Four short columns hold a robot's upper body above its chassis, across an open slot through which a lidar scans. 8,000 are needed a year.

- Each stands between two steel plates, 50 mm apart.
- From the lower plate a spigot of 11.8 mm diameter rises 3 mm and has to centre the column. The upper plate has a plain 9 mm hole.
- An M8 bolt runs down through both plates and the column into a thread in the spigot.
- It passes through a 21 mm opening in a plastic cover, and should hide as little of the lidar's view as it can.
- Load: take the whole laden robot, 736 N, on one column.
- Spilled drinks reach it.

A round column hides the same from every direction and can be turned from bar. I use aluminium 6061-T6 of 19.05 mm diameter, which leaves 1 mm all round in the cover's opening.

The 9 mm bore lets the M8 bolt through. A counterbore of 12 mm, 4 mm deep, goes over the 11.8 mm spigot with room under its floor, so that the column always stands on its end face. Both ends are counterbored alike, and it can't be fitted upside down.

With 0.8 mm chamfers the end face keeps π × (8.73² − 6²) = 126 mm². The load of 736 N gives 6 MPa there, and even a bolt tightened to 10 kN only 79 MPa.

Black powder coat protects the outside from spills. The counterbores and end faces are masked and stay bare. A coat of 0.06 to 0.1 mm would take 0.12 to 0.2 mm off the counterbore's diameter, which has only 0.2 mm of play on the spigot, and on the end faces it would creep under the bolt's pull and let the bolt slacken.

The model, in CadQuery:

```python
"""Slot spacer. Either end goes over the spigot that rises from the lower plate."""

import math
import cadquery as cq

POST_D = 19.05
SPACER_L = 50
SPIGOT_D = 12


def tan(degrees):
    return math.tan(math.radians(degrees))


EDGE = 0.8
SPACER_BORE = 9
SPIGOT_SEAT = 4

seat = SPIGOT_D / 2

spacer = (
    cq.Workplane("XY")
    .circle(POST_D / 2)
    .extrude(SPACER_L)
    .edges("%CIRCLE")
    .chamfer(EDGE)
    .faces(">Z")
    .workplane()
    .hole(SPACER_BORE)
)

spigot_seat = (
    cq.Workplane("XZ")
    .polyline([(0, 0), (seat, 0), (seat, SPIGOT_SEAT), (0, SPIGOT_SEAT + seat / tan(59))])
    .close()
    .revolve(360, (0, 0), (0, 1))
)

result = spacer.cut(spigot_seat).cut(spigot_seat.mirror("XY", (0, 0, SPACER_L / 2)))
```
